A motor's terminal box has a base whose open face slopes at 20° to its foot, high at the cable end. Design the lid.

Datum: the joint's middle, 28 mm above the foot. The base's rim is 69 mm wide and 100 mm long, with 10 mm round ears at 60 x 90 mm. On each ear a metal land 6 mm across carries the lid and earths it. A gasket fills the rest. M4 socket screws with 8 mm washers enter square to the joint, and a key must reach them.

Inside, the terminal strip's plastic housing stands 29 mm from the foot, and the live screws sunk in it 26 mm; keep 10 mm of air from them to the lid's metal. Nothing may stand more than 60 mm from the foot. The lid is knocked and splashed in a workshop, and opened now and then. We build 3,000 a year.

The shape is a wedge: about 5 mm deep at the cable end and 34 mm at the other. I die-cast it in A380 with 2.5 mm walls.

The front lies parallel to the foot, 49 mm from it, so the box looks square on the motor. Its inner face is at 46.5 mm, which leaves 20.5 mm over the live screws.

The die opens square to the joint, not to the foot. The deep lower wall then leans well clear of the pull. The short wall at the cable end would be an undercut if it stood square to the foot, so it follows the die's pull with 5° of draft.

Only thin ears, 4 mm thick, lie under the screws. The body's corners are notched to a 7 mm radius around them, which gives washers and key their room. The ears sit metal to metal on the lands, through 4.5 mm holes. A 2.5 mm rim between them presses the gasket. Outer edges are rounded to 4 mm.

The model, in FreeCAD:

```python
"""Terminal cover."""

import math
import FreeCAD as App
import Part
from FreeCAD import Vector

DRAFT, CORE_DRAFT = 1.5, 2.5
CLEARANCE = {2: 2.4, 2.5: 2.7, 3: 3.4, 4: 4.5, 5: 5.5, 6: 6.6}
TERMINAL_HEIGHT = 49
TERMINAL_DRAFT = 2
TERMINAL_FACE = (66, 86)
TERMINAL_EDGE_R = 4
TERMINAL_WALL = 2.5
ROOM_EDGE_R = 1.5
SPLIT_HEIGHT, SPLIT_ANGLE, RIM_W, RIM_T = 27.5, 20, 69, 2.5
EAR_D = 10
EAR_PITCH = (60, 90)
COVER_EAR_T = 4
NOTCH_D = 14
GASKET_GAP = 1.5
SPLIT = App.Placement(Vector(0, 0, SPLIT_HEIGHT), App.Rotation(Vector(1, 0, 0), SPLIT_ANGLE))


def lean(height, angle=DRAFT):
    return height * math.tan(math.radians(angle))


def prism(points, direction):
    return Part.Face(Part.makePolygon(points + points[:1])).extrude(direction)


def upright_cone(x, y, z, r1, r2, height, seam=0):
    """The seam points away from the cover's middle, turned by the given angle."""
    cone = Part.makeCone(r1, r2, height)
    angle = math.degrees(math.atan2(y, x)) + seam
    cone.Placement = App.Placement(Vector(x, y, z), App.Rotation(Vector(0, 0, 1), angle))
    return cone


COVER_FACE = SPLIT * App.Placement(Vector(0, 0, GASKET_GAP / 2), App.Rotation())
EARS = [(x * EAR_PITCH[0] / 2, y * EAR_PITCH[1] / 2) for x in (-1, 1) for y in (-1, 1)]


def rim_plate():
    """Narrow along the sides; at top and bottom a bar runs straight from ear to ear."""
    ear_x, ear_y = EAR_PITCH[0] / 2, EAR_PITCH[1] / 2
    ear_r = EAR_D / 2
    taper = lean(RIM_T, CORE_DRAFT)
    # centre of the fillet between the side and the ear
    fillet_x = RIM_W / 2 + ear_r
    fillet_y = ear_y - math.sqrt(EAR_D ** 2 - (fillet_x - ear_x) ** 2)

    half = RIM_W / 2
    sides = prism([Vector(-half, -fillet_y, 0), Vector(half, -fillet_y, 0),
                   Vector(half - taper, -fillet_y, RIM_T), Vector(-half + taper, -fillet_y, RIM_T)],
                  Vector(0, 2 * fillet_y, 0))
    half = ear_y + ear_r
    bars = prism([Vector(-ear_x, -half, 0), Vector(-ear_x, half, 0),
                  Vector(-ear_x, half - taper, RIM_T), Vector(-ear_x, -half + taper, RIM_T)],
                 Vector(2 * ear_x, 0, 0))
    gussets = []
    for sx in (-1, 1):
        for sy in (-1, 1):
            gusset = prism([Vector(sx * ear_x, sy * fillet_y, 0),
                            Vector(sx * fillet_x, sy * fillet_y, 0),
                            Vector(sx * ear_x, sy * ear_y, 0)], Vector(0, 0, RIM_T))
            gussets.append(gusset.cut(upright_cone(sx * fillet_x, sy * fillet_y, 0, ear_r, ear_r + taper, RIM_T)))
    return sides.multiFuse([bars] + gussets).removeSplitter()


def cover_wedge(inset, edge_r):
    """The cover is built on its joint face, and its die opens square to that. Its front lies parallel to the base's foot; the short wall at the cable end, +y, follows the die's pull."""
    pad = COVER_FACE.inverse()
    width, height = [side + 2 * (lean(TERMINAL_HEIGHT) - inset) for side in TERMINAL_FACE]
    amount = TERMINAL_HEIGHT - inset
    taper = lean(amount)
    wall_angle = SPLIT_ANGLE + 2 * CORE_DRAFT

    def top_wall(z):
        return TERMINAL_FACE[1] / 2 + lean(TERMINAL_HEIGHT - z, wall_angle) - inset / math.cos(math.radians(wall_angle))

    notch_r = NOTCH_D / 2 + inset
    profile = prism([Vector(-width, -height / 2, 0), Vector(-width, top_wall(0), 0),
                     Vector(-width, top_wall(amount), amount), Vector(-width, -height / 2 + taper, amount)],
                    Vector(2 * width, 0, 0))
    front = prism([Vector(-width / 2, -height, 0), Vector(width / 2, -height, 0),
                   Vector(width / 2 - taper, -height, amount), Vector(-width / 2 + taper, -height, amount)],
                  Vector(0, 3 * height, 0))
    wedge = profile.common(front).Solids[0]
    wedge = wedge.makeFillet(edge_r, wedge.Edges)
    wedge = wedge.transformed(pad.toMatrix())
    wedge = wedge.common(Part.makeBox(200, 200, 100, Vector(-100, -100, 0)))
    # the corners are notched for the screws' heads
    notches = [upright_cone(x, y, 0 if inset else COVER_EAR_T, notch_r,
                            notch_r + lean(TERMINAL_HEIGHT, TERMINAL_DRAFT), TERMINAL_HEIGHT) for x, y in EARS]
    for notch in notches:
        wedge = wedge.cut(notch)
    return wedge


def terminal_cover_casting():
    ears = [upright_cone(x, y, 0, EAR_D / 2, EAR_D / 2 - lean(COVER_EAR_T, CORE_DRAFT), COVER_EAR_T, 180)
            for x, y in EARS]
    casting = cover_wedge(0, TERMINAL_EDGE_R).multiFuse([rim_plate()] + ears).removeSplitter()
    return casting.cut(cover_wedge(TERMINAL_WALL, ROOM_EDGE_R))


cover = terminal_cover_casting()
for x, y in EARS:
    cover = cover.cut(Part.makeCylinder(CLEARANCE[4] / 2, COVER_EAR_T + 2, Vector(x, y, -1)))

result = cover.removeSplitter()
Part.show(result)
```
